A safety scanner looks out through a horizontal slot across the front of a mobile robot. This part closes the slot's underside, so that nobody sees or drops things into the electronics. Measure forward from the front face of the cross member, sideways from the centreline, and up from the support level.

Supports: the cross member's flange, 24 mm deep with a 4 mm inside bend, tapped M4 at ±200, 14 forward; and two posts tapped M4 at ±150, 100 forward. Side plates stand at ±257. The front cover's inner face is 115 forward, with 53 mm corner radii centred at ±208, 62 forward. The scanner's round head, 52 mm across, is centred 77 forward and already fitted when this part goes in from the front. Its window starts 6 mm up; nothing may stand higher. It carries only its own weight. 200 a year.

Only its own weight rests here, so a flat plate of 3 mm black ABS is enough. It is cut to outline with no tooling, and dark plastic needs no paint inside the slot.

The scanner is in place first, so the hole for its head is a notch, 56 mm wide and open at the rear edge. The plate slides in round the head and ends with 2 mm clear of it. By itself the notch would leave a hole behind the head, 56 mm wide and 27 mm long, from the flange's edge at 24 mm forward to the head at 51, through which things could drop into the electronics. A cover strip of 1.5 mm black ABS closes it, 76 mm wide and reaching from 1 to 77 mm forward, with a half-round of 28 mm radius cut in its front edge for the head. It is a separate piece, cut from sheet to these sizes, and the program builds only the plate. The strip is laid on the plate from above once that is in, and held with double-sided tape where it laps the plate by 10 mm on each side. With 0.2 mm of tape its top is 4.7 mm up, under the scanner's window. Its rear edge stands only 1 mm off the cross member, so that nothing slips in behind and under it.

The outline is 110 mm deep and 513 wide between the side plates. They end 62 mm forward; from 62.5 mm forward the plate is 521 mm wide, and its front corners follow the cover at 52.5 mm radius. This leaves 0.5 mm at the side plates and at the front cover. At 513 mm throughout, the gap to the cover would widen to 4.5 mm just ahead of the side plates. The rear edge stops 4.5 mm ahead of the cross member, so that the plate lies flat on the flange and not on the bend.

Four 4.5 mm holes match flange and posts. With 3 mm of plate and a 2.2 mm button head the screws reach 5.2 mm up, under the scanner's window.

CAD program (CadQuery, mm):

```python
"""Slot floor.

The front faces -y, the cross member's front face lies at y = -238, and z counts up from the support level.
"""

import cadquery as cq

CLEAR = {3: 3.4, 4: 4.5, 5: 5.5, 6: 6.6, 8: 9}  # ISO 273, medium


def grid(us, vs):
    return [(u, v) for u in us for v in vs]


def pm(size):
    return (size, -size)


CORNER_X, CORNER_Y = 208, 300
LOWER_R = 56
COVER_T = 3
PLATE_T, PLATE_R = 4, 4
FRAME_X = CORNER_X + LOWER_R - COVER_T
INNER_X = FRAME_X - PLATE_T
BAR_R = LOWER_R - COVER_T
CROSS_Y = -238
SLOT_POSTS, SLOT_SCREWS = grid(pm(150), [-338]), grid(pm(200), [-252])
SCANNER_AT = (0, -315)
SCANNER_HEAD_D = 52

r, rear = BAR_R - 0.5, CROSS_Y - 0.5 - PLATE_R
front = -CORNER_Y - r

scanner_slot = (  # a separate strip covers it
    cq.Workplane(origin=(0, rear, 0))
    .slot2D(2 * (rear - SCANNER_AT[1]) + SCANNER_HEAD_D + 4, SCANNER_HEAD_D + 4, 90)
    .extrude(COVER_T)
)
side_notches = (  # room for the ends of the side plates
    cq.Workplane()
    .pushPoints(grid(pm(FRAME_X), [-CORNER_Y - 0.5]))
    .box(2 * (FRAME_X - INNER_X + 0.5), CORNER_Y, COVER_T, centered=(True, False, False))
)

result = (
    cq.Workplane(origin=(0, front, 0))
    .box(2 * (CORNER_X + r), rear - front, COVER_T, centered=(True, False, False))
    .faces("<Y")
    .edges("|Z")
    .fillet(r)
    .cut(scanner_slot)
    .cut(side_notches)
    .copyWorkplane(cq.Workplane(origin=(0, 0, COVER_T)))
    .pushPoints(SLOT_POSTS + SLOT_SCREWS)
    .hole(CLEAR[4])
)
```
